Two of these bars, one above and one below the oven's mouth, anchor the spring-loaded pins that hold a hot chamber to the cabinet. Nobody can reach behind the front once the chamber is in, so the bar arrives hanging on the chamber's collar and is then caught by screws from outside.

Lengthways from the bar's middle:

- front sheet, 1.52 mm thick: M8 × 10 screws at ±92.5 and ±277.5 mm
- holding pins, from behind: M5 thread 6 mm long under an 8 mm shoulder, at 0 and ±185 mm; each pulls backwards with 113 N

The bar lies flat on the sheet's inner face. The collar, at up to 250 °C, begins 9 mm behind that face and must not be touched. Upright, the space runs from 307 to 354 mm off the mouth's centre, with the screws and pins at 317 mm. The front itself may reach about 120 °C. Yearly need: 600.

One bar replaces four loose nuts that no hand could hold, and anchors the three pins as well. I saw it from 19.05 × 6.35 mm S235 flat, 580 mm long, then drill and tap it and plate it with zinc. Nothing about it needs a special shape.

The thickness is settled from both sides. The bar must stay clear of the collar, and 6.35 mm leaves 2.65 mm of air. It also has to hold the threads: the M8 screws reach right through it, and the pins' 6 mm of M5 ends just below the front face, so the bar still lies flat on the sheet.

Each pin pulls midway between two screws 185 mm apart. Taken as a simple beam, that is 113 × 185 / 4 = 5.2 N·m. Across the M5 hole, where 14 mm of width is left, the stress is 55 MPa, well under the yield point of 235 MPa.

CAD program (OpenSCAD, mm):

```openscad
// Nut bar. Takes four collar screws from the front and three holder pins from behind.

$fn = 96;

T_BAR = 6.35;
COLLAR_PITCH = 185;
COLLAR_SCREW_X = [for (i = [0:3]) COLLAR_PITCH * (i - 3 / 2)];
HOLDER_X = [for (i = [0:2]) COLLAR_PITCH * (i - 1)];
COLLAR_THREAD = 8;
NUT_BAR = [580, 19.05, T_BAR];  // behind the front, clear of the hot collar
HOLDER_THREAD = 5;
eps = 0.01;

// Through holes along z at each x.
module drill(xs, d) {
    for (x = xs)
        translate([x, 0, -eps])
            cylinder(d = d, h = T_BAR + 2 * eps);
}

difference() {
    translate([-NUT_BAR[0] / 2, -NUT_BAR[1] / 2, 0])
        cube(NUT_BAR);
    drill(COLLAR_SCREW_X, COLLAR_THREAD);
    drill(HOLDER_X, HOLDER_THREAD);
}
```
